- Sets how deep a hypoid pinion reaches into its ring gear, in a robot's wrist.
- Sits on the pinion's 12 mm shaft, between a 17 mm shoulder and the inner ring of a ball bearing.
- A nut clamps the bearing, this part and the shoulder together for good.
- Castings and gears vary, so the gap to fill is anywhere from 0.25 to 0.75 mm. It is measured on each wrist.
- The pinion must end up within 0.01 mm of its best place.
- Turns with the shaft, in oil.
- Each arm has two such pinions: 3,000 a year.

To land within 0.01 mm without machining at assembly, the fitter needs a set to choose from. The ring is nominally 0.5 mm thick and is kept in grades from 0.2 to 0.8 mm, in steps of 0.01. With steps of 0.02 mm the nearest grade could be 0.01 mm off, which is the whole allowance: nothing would be left for errors in grinding the ring and measuring the gap. With steps of 0.01 mm it is at most 0.005 mm off, and 0.005 mm is left for those errors. The price is a set of 61 grades instead of 31.

One thick ring does this better than a stack of foils, which would trap oil and settle under the nut. Hard spring-steel strip does not creep or dent in the clamped joint. The outline is laser-cut, so every grade uses the same cutting program, and both faces are ground parallel to the grade.

The bore is 12.2 mm, so the ring drops over the shaft without binding. The outside is 17 mm, flush with the shoulder, which uses all the bearing area there is.

CAD program (FreeCAD, mm):

```python
"""Pinion shim."""

import FreeCAD as App
import Part
from FreeCAD import Vector

SHIM_T, SHIM_GRADES = 0.5, (0.2, 0.8, 0.01)  # drawn at the nominal; ground in grades from, to, step, and picked at assembly
PINION_SHIM = (12.2, 17, SHIM_T)


def disc(d, start, end, bore):
    at = Vector(0, 0, start)
    return Part.makeCylinder(d / 2, end - start, at).cut(Part.makeCylinder(bore / 2, end - start, at))


bore, d, width = PINION_SHIM

ring = disc(d, 0, width, bore)

result = ring
Part.show(result)
```
